Where a drive shaft leaves the dry motor box of a pool robot, this part closes the opening, carries the shaft's bearing and keeps out water at 3 m.

Datum: a ledge inside the box's round collar, z outward.

- A motor plate, 2 mm thick, lies on the ledge and must be clamped there. Screw heads stand on it, out to a radius of 17 mm and up to z = 4.4.
- Collar: 42.2 mm bore, widening to 45.1 for its last 2.7 mm, where an O-ring 42 x 2 sits. It ends at z = 10, with four 2.8 mm screw holes on a 55 mm circle.
- Bearing 8 x 16 x 5 at z = 19.5 to 24.5. Its outer ring must slide, since the motor locates the shaft. Peak load 192 N sideways.
- Two seals, 8 x 16 x 5 and 8 x 18 x 5, outside the bearing.
- It is lowered into a slot 23.4 mm wide in the chassis's wall, from z = 25 to 28.
- The pinion's hub starts at z = 38.2.
- The shaft's hub, 16 mm across, turns inside up to z = 18.5.
- 200,000 a year.

Polypropylene takes up almost no water, so a bearing seat in it keeps its size; 30 % glass makes it stiff. The part is moulded, but a moulded bore can't hold a bearing fit, so the seat is then bored to 16 H7.

The spigot reaches in to z = 2 and presses the motor's plate onto its ledge. The flange stands 0.2 mm off the collar, so the screws' force goes into the plate. The O-ring seals round the spigot.

The bearing has 0.5 mm of end room and slides as the housing is fitted, so nothing pushes on the gearbox. At peak it presses on its seat with 192 / (16 x 5) = 2.4 MPa.

The outer seal is the larger, so the inner one passes its seat freely. The nose tapers to 23 mm. In the chassis's slot it is 23.3 mm across, which leaves only 0.1 mm of play and asks for close moulding. It ends 1.2 mm short of the pinion's hub.

CAD program (build123d, mm):

```python
"""Seal housing. z is the distance from the robot's middle; the ledge in the box's collar, the brief's datum, lies at z = 114. Its spigot takes the O-ring and clamps the motor plate, its nose a bearing and two seals."""

from build123d import *

CLEAR = {2.9: 3.4, 3.5: 4.0, 4.2: 4.8}
MOTOR_X, PLATE, COLLAR_X, COLLAR_D, SPIGOT_D, HOUSING_PCD, HOUSING_FLANGE = 114, 2, 124, 50, 42, 55, 3
HOUSING_NIP = 0.2
FLANGE_X = COLLAR_X + HOUSING_NIP
BEARING_X, BEARING, SEAL_X, SEALS, SEAL_WIDE, NOSE_D, NOSE_X = 133.5, (16, 5), 140.5, (16, 18), 5, 23, 151
BEARING_SEAT, BEARING_FLOAT = BEARING[0], 0.5  # H7: the outer ring of the 688 bearing slides in and has end room, since the gearbox locates the shaft
SEAT_END = BEARING_X + BEARING[1] + BEARING_FLOAT


def polygon(points, plane=Plane.XY):
    with BuildSketch(plane) as sketch:
        Polygon(*points, align=None)
    return sketch.sketch


def half_section(*points):
    """The (radius, z) section of a round piece."""
    return polygon(points, Plane.XZ)


def seal_seats(z):
    """The (radius, z) outline of two seats from z up, each with a shoulder and a lead-in; the outer seal is the larger."""
    (r0, r1), step = (d / 2 for d in SEALS), z + SEAL_WIDE
    return [(r0 - 0.03, z), (r0 + 0.02, step - 0.3), (r0 + 0.2, step), (r1 - 0.03, step), (r1 + 0.02, step + SEAL_WIDE), (r1 + 0.3, step + SEAL_WIDE + 0.5), (0, step + SEAL_WIDE + 0.5)]


start, face, r, nose = MOTOR_X + PLATE, FLANGE_X + HOUSING_FLANGE, SPIGOT_D / 2, NOSE_D / 2
bearing, lip = BEARING_SEAT / 2, SEAT_END
with BuildPart() as housing:
    with BuildSketch(Plane.XY.offset(FLANGE_X)):
        Circle(COLLAR_D / 2)
        with PolarLocations(HOUSING_PCD / 2, 4, 45):
            Circle(4.5)
            Circle(CLEAR[3.5] / 2, mode=Mode.SUBTRACT)
    extrude(amount=HOUSING_FLANGE)
    revolve(half_section((0, start), (r - 0.7, start), (r - 0.06, start + 1.2), (r, FLANGE_X), (nose + 0.3, face), (nose, NOSE_X), (0, NOSE_X)), Axis.Z)
    inside = [(r - 2.6, start), (r - 2.75, FLANGE_X), (bearing + 0.9, FLANGE_X), (bearing + 0.6, BEARING_X - 1), (bearing, BEARING_X - 0.3), (bearing, lip), (6.8, lip)]
    revolve(half_section((0, start), *inside, (6.8, SEAL_X), *seal_seats(SEAL_X)), Axis.Z, mode=Mode.SUBTRACT)

result = housing.part
```
